- Joins a gripper jaw to its drive. Positions are along the axis from mid-length.
- It turns 91° in greased 15 H7 aluminium bores, from -35 to -27 and from 17.5 to 35.
- Jaw arms sit on it out to ±50, and are held by 8 mm cross pins at ±43.
- Two hubs with 15 mm bores take 8 mm cross pins at -12 and 11. All four pins are parallel and point along the jaw.
- A neighbouring toothed sector, tip radius 21.5 and 14 wide, turns about an axis 28.5 away at position 24.5. It comes past when the side away from the jaw's tip faces it.
- Torque: 27 N m working at 8 bar, 48 N m at rest.
- Fitters must be able to tell the ends apart. Yearly need: 600.

It is both axle and bearing journal, so it needs a hard, round surface that doesn't rust. I turn it from 420 stainless, drill it, harden it and grind it between centres to 14.97.

The cross holes govern strength. With an 8 mm hole the torsion modulus is π x 14.97³/16 - 8 x 14.97²/6 = 360 mm³, so 48 N m gives about 133 MPa. Hardened steel carries that well.

A full shaft would reach 7.5 toward the sector's 21.5, together 0.5 more than the spacing. A flat 6 from the axis and 15 wide lets the teeth by. The pin holes run square to it, so it also clocks the shaft in the drilling jig and at assembly.

A shallow recess, 7 across, marks the end that has the flat.

The model, in build123d:

```python
"""Shaft. Its flat faces +x, away from the jaw's tip."""

from math import radians, tan
from build123d import *

BORE_Y = 24.5
LEAD_IN = 0.3
WHEEL_PIN_Y = 12
GEAR_PIN_Y = 11
JAW_W = 100
JAW_PIN_Y = 43
PIN_D = 8
PIN_LEAD = 0.5  # lead-in of the cross holes in shafts and hubs
SHAFT_D, SHAFT_CHAMFER = 14.97, 0.5
FLAT_AT, FLAT_W, FLAT_R = 6, 15, 1  # a flat lets the other shaft's teeth pass and clocks the shaft in jig and gripper
CENTRE_D = 2.5
END_RECESS_D, END_RECESS = 7, 0.3  # marks the end that has the flat
SHAFT_HOLES = [-JAW_PIN_Y, -WHEEL_PIN_Y, GEAR_PIN_Y, JAW_PIN_Y]


def turned(points, axis=Axis.Z):
    """A solid of revolution from its half section in the XZ plane."""
    with BuildPart() as solid:
        with BuildSketch(Plane.XZ):
            Polygon(*points, align=None)
        revolve(axis=axis)
    return solid.part


def through_hole(d, length, lead=LEAD_IN):
    """A through hole along z, centred, with a lead-in at each end."""
    r, h = d / 2, length / 2
    return turned([(0, h), (r + lead, h), (r, h - lead), (r, lead - h), (r + lead, -h), (0, -h)])


r, half, cone = SHAFT_D / 2, JAW_W / 2, CENTRE_D / 2 / tan(radians(30))
plain_end = [(0, cone - half), (CENTRE_D / 2, -half), (r - SHAFT_CHAMFER, -half), (r, SHAFT_CHAMFER - half)]
marked_end = [(r, half - SHAFT_CHAMFER), (r - SHAFT_CHAMFER, half), (END_RECESS_D / 2, half), (END_RECESS_D / 2, half - END_RECESS),
              (CENTRE_D / 2, half - END_RECESS), (0, half - END_RECESS - cone)]
pin_hole = through_hole(PIN_D, SHAFT_D, PIN_LEAD)
with BuildPart() as shaft:
    with BuildSketch(Plane.XZ):
        Polygon(*plain_end, *marked_end, align=None)
    revolve(axis=Axis.Z)
    with BuildSketch(Plane.XZ):
        with Locations((FLAT_AT, BORE_Y)):
            RectangleRounded(r, FLAT_W, FLAT_R, align=(Align.MIN, Align.CENTER))
    extrude(amount=r, both=True, mode=Mode.SUBTRACT)
    with Locations(*[(0, 0, z) for z in SHAFT_HOLES]):
        add(pin_hole, rotation=(0, 90, 0), mode=Mode.SUBTRACT)

result = shaft.part
```
